All positions are from the middle of the case's top face, x toward the output shaft, z up.
- Closes a servo's gear train, holds the upper ends of its shafts and mounts the servo.
- Case: 40.5 x 20 mm. M2 screws come up through it on 36 x 15.4 mm to z = 8.6. It has M2 threads at x = 3.1, y = ±7.7 for screws from above.
- A deck, 38.2 x 17.8 mm with corners cut by 5.4 mm, plugs in from below and must be held down at z = 1.7. Round it lies an O-ring of 0.6 mm cord, which seals the cover to the case.
- Output bearing: 13 mm outside, z = 11.2 to 14.7, at x = 10; up to 540 N sideways. Above it, a 6 x 0.8 mm O-ring on the 6 mm shaft.
- Bushes of 5 mm, 2.8 mm long with a flange of 5.8 x 0.3 mm at the lower end, at x = -1 and -10.45, from z = 11.1; up to 360 N.
- Gears reach 8.55 mm from the output axis.
- Tray: four 4.5 mm holes on 49 x 10 mm, seat at z = 6.
- Shaft centres within 0.03 mm.
- Splash, vibration; 10,000 yearly.

Ears, stepped roof and bosses in one piece call for a moulding, here in PA6-GF30. Moulded holes would not keep the shaft centres to 0.03 mm, so the bearing and bush seats are left with stock and cut in one set-up.

The gears need 8.55 mm of a 10 mm half width, which leaves walls of 1.1 mm. Round the output bearing the roof is solid: 540 N on 13 x 3 mm of seat is 14 MPa. A gland of 7.42 mm above it squeezes the O-ring.

The ears are 2.4 mm thick and 54.5 mm over the tips, each with a gusset. Their holes open to the tips. The mould parts at the ears' underside, so the skirt's ends below draw the other way.

The long screws form their threads in 1.75 mm pilot holes. Under each top screw a pier carries the pull down to the deck, and ribs hold the deck's other end.

CAD program (CadQuery, mm):

```python
"""Gear cover."""

import math
import cadquery as cq

LENGTH, WIDTH, CORNER = 40.5, 20, 1.2
COVER_H = 16
DRAFT = 0.5
SLOPE = math.tan(math.radians(DRAFT))
ROOM_L, ROOM_W, ROOM_CUT, ROOM_R = 38.2, 17.8, 5.4, 2.5  # the octagon inside the case rings; the long screws pass outside it
LEAD_IN = 0.3
OUTPUT_X = 10
MIDDLE_X = OUTPUT_X - 11
REAR_X = MIDDLE_X - 9.45
MOTOR_X = MIDDLE_X - 9
DECK_T = 1.7
FIRST_Z = 2
FIRST_PINION_H = 2.7
THIRD_PINION_Z, THIRD_PINION_H, THIRD_FACE = FIRST_Z + FIRST_PINION_H, 6.2, 2
THIRD_Z = THIRD_PINION_Z + THIRD_PINION_H - THIRD_FACE
END_PLAY = 0.2
COVER_BUSH_Z = THIRD_Z + THIRD_FACE + END_PLAY
BUSH_D = 5
BUSH_H = 2.8
FLANGE_D = 5.8
FLANGE_T = 0.3
BOSS_D, BOSS_CROWN = 14, 0.3  # the cover's boss round the output shaft
UPPER_BEARING, UPPER_BEARING_Z = (6, 13, 3.5), 11.2  # bore, outside, width, and height above the seam; the largest that the boss holds
BEARING_FLOAT = 0.1
RELIEF_D = 9.6
RELIEF = 0.1
WALL = 1.1
EAR_SPAN, EAR_Z, EAR_T, EAR_R, EAR_ROOT = 54.5, 6, 2.4, 1, 0.5
MOUNT_PITCH, MOUNT_D, MOUNT_SLOT = (49, 10), 4.5, 2.4  # standard servo mounting pattern
GUSSET_T, GUSSET_L, GUSSET_Z, GUSSET_BLEND = 1, 6.6, 12.2, 0.4
LOW_SHOULDER, HIGH_SHOULDER, SHOULDER_X, ROOF_Z = 12.5, 14, -8.4, 15.4
ROOF_FOOT, ROOF_TOP, ROOF_R = (-18, 9), (-15.3, 8), 1.2  # nose and half width
RIB_X, RIB_W, RIB_PITCH, RIBS, RIB_Y = -13.3, 2.4, 3.7, 4, 9.1
PAD_X, PAD_Y, PAD_L, PAD_W, PAD_SKEW, PAD_GAP, PAD_RIM, PAD_RECESS = -6.2, 0.2, 14.2, 10.8, 20, 0.7, 0.35, 0.15
LABEL_R = 0.8
EDGE_R, SOFT_R = 0.3, 0.15
TOP_SCREW_AT = [(3.1, 7.7), (3.1, -7.7)]
PIER_Y, PAD_R, PAD_DROP, HOLD_R, HOLD_X = 7.7, 2.9, 0.6, 8.6, -4  # piers and pads of the top screws, and ribs that hold the deck down
TOP_POCKET_D = 4.2
WASHER_T = 0.3  # it seals between the top screw's head and its seat
GLAND_D = 7.42
GLAND_H = 1
GLAND_LEAD = 0.12
SHAFT_HOLE = 6.2
BEARING_TOP = UPPER_BEARING_Z + UPPER_BEARING[2]
M2_CLEAR = 2.2
M2_PILOT = 1.75
M2_PITCH = 0.4
M2_ENTRY = 2.1
CASE_SCREW_PITCH = (36, 15.4)
CASE_SCREW_AT = [(i * CASE_SCREW_PITCH[0] / 2, j * CASE_SCREW_PITCH[1] / 2) for i in (-1, 1) for j in (-1, 1)]
SCREW_BOSS_R, PILOT_TOP = 2, 11
RING_GROOVE_W = 0.75
RING_GROOVE_H = 0.45


def level(z, x=0, y=0):
    return cq.Workplane("XY", origin=(x, y, z))


def rounded(length, width):
    """The case's outline."""
    return cq.Sketch().rect(length, width).vertices().fillet(CORNER)


def roof_outline(z, nose, half):
    """Square at the motor end, round about the output."""
    return (
        level(z)
        .moveTo(OUTPUT_X, -half)
        .threePointArc((OUTPUT_X + half, 0), (OUTPUT_X, half))
        .lineTo(nose + ROOF_R, half)
        .tangentArcPoint((nose, half - ROOF_R), relative=False)
        .lineTo(nose, -half + ROOF_R)
        .tangentArcPoint((nose + ROOF_R, -half), relative=False)
        .close()
        .val()
    )


def pad_corners(margin=0):
    """The label pad's parallelogram about its middle, grown by margin."""
    skew = math.radians(PAD_SKEW)
    x, y = PAD_L / 2 + margin, PAD_W / 2 + margin / math.cos(skew)
    return [(i * x, j * y - i * x * math.tan(skew)) for i, j in ((-1, -1), (1, -1), (1, 1), (-1, 1))]


def room_outline(grow=0):
    """The octagon that a case ring is stretched round, grown all round."""
    return (
        cq.Sketch()
        .rect(ROOM_L + 2 * grow, ROOM_W + 2 * grow)
        .vertices()
        .chamfer(ROOM_CUT + grow * (2 - math.sqrt(2)))
        .reset()
        .vertices()
        .fillet(ROOM_R + grow)
    )


def deck_rib(x, y, length, width, height):
    """A rib that stands on the deck and widens upward by the draft."""
    grow = 2 * height * SLOPE
    return (
        level(DECK_T, x, y)
        .rect(length, width)
        .workplane(offset=height)
        .rect(length + grow, width + grow)
        .loft(ruled=True)
    )


def gear_room():
    """The gear cover's hollow, with its bosses and ribs left standing."""
    low, high, roof, screw_x = LOW_SHOULDER - WALL, HIGH_SHOULDER - WALL, ROOF_Z - WALL, TOP_SCREW_AT[0][0]
    room = level(0).placeSketch(room_outline()).extrude(high, taper=DRAFT)
    room = room.cut(level(low, SHOULDER_X + WALL - LENGTH).box(LENGTH, WIDTH, COVER_H, centered=(False, True, False)))
    under_roof = cq.Solid.makeLoft(
        [
            roof_outline(low, ROOF_FOOT[0] + WALL / 2, ROOF_FOOT[1] - WALL / 2),
            roof_outline(roof, ROOF_TOP[0] + WALL / 2, ROOF_TOP[1] - WALL),
        ],
        True,
    )
    room = room.union(cq.Workplane(obj=under_roof))
    room = room.intersect(level(0).placeSketch(room_outline()).extrude(COVER_H, taper=DRAFT))
    # Solid roof round the output bearing and under the top screws
    room = room.cut(
        level(high, screw_x - TOP_POCKET_D / 2 - WALL).box(LENGTH, WIDTH, COVER_H, centered=(False, True, False))
    )
    # Bearing boss, bush bosses and the rib that ties them
    bosses = (
        level(COVER_BUSH_Z + FLANGE_T)
        .moveTo(OUTPUT_X, 0)
        .circle(UPPER_BEARING[1] / 2 + WALL)
        .extrude(COVER_H, taper=-DRAFT)
        .pushPoints([(MIDDLE_X, 0), (REAR_X, 0)])
        .circle(FLANGE_D / 2 + WALL)
        .extrude(COVER_H, taper=-DRAFT)
        .moveTo((REAR_X + MIDDLE_X) / 2, 0)
        .rect(MIDDLE_X - REAR_X, WALL)
        .extrude(COVER_H, taper=-DRAFT)
    )
    room = room.cut(bosses)
    # Under each top screw a pad, and a pier that carries its pull down to the deck; six ribs hold the deck's motor end
    room = room.cut(level(high - PAD_DROP).pushPoints(TOP_SCREW_AT).circle(PAD_R).extrude(COVER_H))
    height, reach = high - DECK_T, WIDTH / 2 - PIER_Y
    for side in (-1, 1):
        y = side * (PIER_Y + reach / 2)
        room = room.cut(deck_rib(screw_x, y, 2 * SCREW_BOSS_R, reach, height))
        room = room.cut(deck_rib(HOLD_X, y, WALL, reach, height))
    for angle in (112.5, 157.5, 202.5, 247.5):
        hold = deck_rib(HOLD_R + WALL, 0, 2 * WALL, WALL, height)
        room = room.cut(hold.rotate((0, 0, 0), (0, 0, 1), angle).translate((MOTOR_X, 0, 0)))
    return room


def bearing_room(stock=0):
    """The upper bearing's seat, a relief for its inner ring, the shaft ring's gland and the shaft's hole, less stock on the faces that are cut."""
    seat, gland, mouth, shoulder = UPPER_BEARING[1] / 2 - stock, GLAND_D / 2 - stock, COVER_BUSH_Z + FLANGE_T, BEARING_TOP + BEARING_FLOAT
    relief, top, crown = shoulder + RELIEF, BEARING_TOP + GLAND_H, COVER_H + BOSS_CROWN
    section = [
        (0, mouth),
        (seat + LEAD_IN + stock, mouth),
        (seat, mouth + LEAD_IN + stock),
        (seat - stock / 5, shoulder - stock),
        (RELIEF_D / 2, shoulder - stock),
        (RELIEF_D / 2, relief),
        (gland + GLAND_LEAD + stock, relief),
        (gland, relief + GLAND_LEAD + stock),
        (gland, top),
        (SHAFT_HOLE / 2, top),
        (SHAFT_HOLE / 2, crown),
        (0, crown),
    ]
    return cq.Workplane("XZ", origin=(OUTPUT_X, 0, 0)).polyline(section).close().revolve(360, (0, 0, 0), (0, 1, 0))


def gusset():
    """The rib on the output's ear, blended into the ear and the end wall."""
    wall, ear_top, half = LENGTH / 2 - (GUSSET_Z - EAR_Z) * SLOPE, EAR_Z + EAR_T, GUSSET_T / 2
    on_end = (False, True, False)
    rib = (
        level(ear_top, wall)
        .box(2 * GUSSET_L, GUSSET_T, COVER_H - ear_top, centered=on_end)
        .union(level(ear_top - WALL, wall).box(2 * GUSSET_L, WIDTH / 4, WALL, centered=on_end))
        .union(level(ear_top - WALL, wall - WALL / 2).box(WALL / 2, WIDTH / 4, COVER_H - ear_top + WALL, centered=on_end))
    )
    rib = (
        rib.edges()
        .filter(
            lambda e: abs(abs(e.Center().y) - half) < 1e-5
            and e.Center().x < wall + 1.5 * GUSSET_L
            and e.Center().z < COVER_H - 1
        )
        .fillet(GUSSET_BLEND)
    )
    triangle = (
        cq.Workplane("XZ")
        .polyline([(LENGTH / 2 - EDGE_R, ear_top), (LENGTH / 2 + GUSSET_L, ear_top), (LENGTH / 2 - EDGE_R, GUSSET_Z)])
        .close()
        .extrude(half + GUSSET_BLEND - 0.05, both=True)
    )
    return rib.intersect(triangle)


def at_height(edge, z):
    box = edge.BoundingBox()
    return abs(box.zmin - z) + abs(box.zmax - z) < 0.01


stock = 0

tip, side, ear_top = EAR_SPAN / 2, WIDTH / 2, EAR_Z + EAR_T
rib = gusset()

# Block with a low shoulder at the motor end, on the plate of the ears
cover = (
    level(EAR_Z)
    .placeSketch(rounded(LENGTH, WIDTH - EAR_Z * SLOPE))
    .extrude(HIGH_SHOULDER - EAR_Z, taper=DRAFT)
    .cut(level(LOW_SHOULDER, SHOULDER_X - LENGTH).box(LENGTH, LENGTH, COVER_H, centered=(False, True, False)))
    .union(level(EAR_Z).box(EAR_SPAN, WIDTH + 4, EAR_T, centered=(True, True, False)))
)
cover = (
    cover.edges()
    .filter(lambda e: at_height(e, ear_top) and abs(e.Center().x) < tip - 1 and abs(e.Center().y) < side + 1)
    .fillet(EAR_ROOT)
)
cover = (
    cover.edges()
    .filter(
        lambda e: (at_height(e, LOW_SHOULDER) or at_height(e, HIGH_SHOULDER))
        and abs(e.Center().x - SHOULDER_X) > 1
    )
    .fillet(EDGE_R)
)

# Skirt: the mould parts under the ears, so its ends draw downward
skirt = (
    cq.Workplane("XY")
    .placeSketch(
        rounded(LENGTH - 2 * EAR_Z * SLOPE, WIDTH + 0.02),
        rounded(LENGTH, WIDTH - EAR_Z * SLOPE).moved(cq.Location(cq.Vector(0, 0, EAR_Z))),
    )
    .loft(ruled=True)
)
cover = cover.union(skirt)

# Ribs on both sides of the label pad
pad_ribs = (
    level(LOW_SHOULDER)
    .pushPoints([(RIB_X + RIB_W / 2 + k * RIB_PITCH, 0) for k in range(RIBS)])
    .rect(RIB_W, WIDTH)
    .extrude(COVER_H - LOW_SHOULDER)
    .cut(level(LOW_SHOULDER, PAD_X, PAD_Y).polyline(pad_corners(PAD_GAP)).close().extrude(COVER_H - LOW_SHOULDER))
)
cover = cover.union(pad_ribs)

# The sides are drafted, and lean in above the low shoulder
flank = [(side, 0), (side - LOW_SHOULDER * SLOPE, LOW_SHOULDER), (RIB_Y, COVER_H)]
cover = cover.intersect(
    cq.Workplane("YZ").polyline(flank + [(-y, z) for y, z in reversed(flank)]).close().extrude(tip, both=True)
)
cover = (
    cover.edges()
    .filter(lambda e: abs(e.Center().x) > tip - 0.1 and abs(e.Center().y) > side - 1)
    .fillet(EAR_R)
)
cover = cover.faces(">Z").filter(lambda f: f.Area() > RIB_W).edges().fillet(SOFT_R)

# Mounting holes, open to the tips, with softened edges, and gussets
cover = cover.cut(level(EAR_Z).rarray(*MOUNT_PITCH, 2, 2).circle(MOUNT_D / 2).extrude(EAR_T))
cover = cover.cut(level(EAR_Z).rarray(EAR_SPAN, MOUNT_PITCH[1], 2, 2).rect(MOUNT_D, MOUNT_SLOT).extrude(EAR_T))
cover = (
    cover.edges()
    .filter(lambda e: at_height(e, ear_top) and abs(e.Center().x) > LENGTH / 2 + 1)
    .fillet(SOFT_R)
)
cover = cover.union(rib).union(rib.mirror("YZ"))

# Raised roof, output boss with a blend at its foot, and the label's pad with a rim
roof = cq.Workplane(
    obj=cq.Solid.makeLoft([roof_outline(LOW_SHOULDER, *ROOF_FOOT), roof_outline(ROOF_Z, *ROOF_TOP)], True)
)
roof = roof.edges().filter(lambda e: at_height(e, ROOF_Z)).fillet(EDGE_R)
roof = roof.union(level(ROOF_Z, OUTPUT_X).circle(BOSS_D / 2).extrude(COVER_H - ROOF_Z))
roof = roof.edges("%CIRCLE").filter(lambda e: abs(e.radius() - BOSS_D / 2) < 1e-5).fillet(EDGE_R - 0.02)
crown = cq.Solid.makeCone(
    BOSS_D / 2 - 2 * EDGE_R, SHAFT_HOLE / 2 + 2 * EDGE_R, BOSS_CROWN, cq.Vector(OUTPUT_X, 0, COVER_H)
)
roof = roof.union(cq.Workplane(obj=crown))
cover = cover.union(roof)
cover = cover.union(level(ROOF_Z, PAD_X, PAD_Y).polyline(pad_corners()).close().extrude(COVER_H - ROOF_Z))
recess = (
    level(COVER_H - PAD_RECESS, PAD_X, PAD_Y)
    .polyline(pad_corners(-PAD_RIM))
    .close()
    .extrude(PAD_RECESS)
    .edges("|Z")
    .fillet(LABEL_R)
)
cover = cover.cut(recess)

# Pockets and holes of the top screws
cover = cover.cut(
    level(HIGH_SHOULDER - WASHER_T).pushPoints(TOP_SCREW_AT).circle(TOP_POCKET_D / 2).extrude(COVER_H)
)
cover = cover.cut(gear_room())
cover = cover.cut(
    level(DECK_T)
    .pushPoints(TOP_SCREW_AT)
    .circle(M2_CLEAR / 2 + (HIGH_SHOULDER - DECK_T) * SLOPE)
    .extrude(HIGH_SHOULDER - DECK_T, taper=DRAFT)
)

# Seats of bearing and bushes, bored in one set-up; pilot holes with a plain entry; ring groove
cover = cover.cut(bearing_room(stock))
cover = cover.cut(
    level(COVER_BUSH_Z)
    .pushPoints([(MIDDLE_X, 0), (REAR_X, 0)])
    .circle(BUSH_D / 2 - stock)
    .extrude(BUSH_H + RELIEF)
)
cover = cover.cut(level(0).pushPoints(CASE_SCREW_AT).circle(M2_PILOT / 2).extrude(PILOT_TOP, taper=DRAFT))
cover = cover.cut(level(0).pushPoints(CASE_SCREW_AT).circle(M2_ENTRY / 2).extrude(2 * M2_PITCH))
cover = cover.cut(level(0).placeSketch(room_outline(RING_GROOVE_W)).extrude(RING_GROOVE_H))

result = cover
```
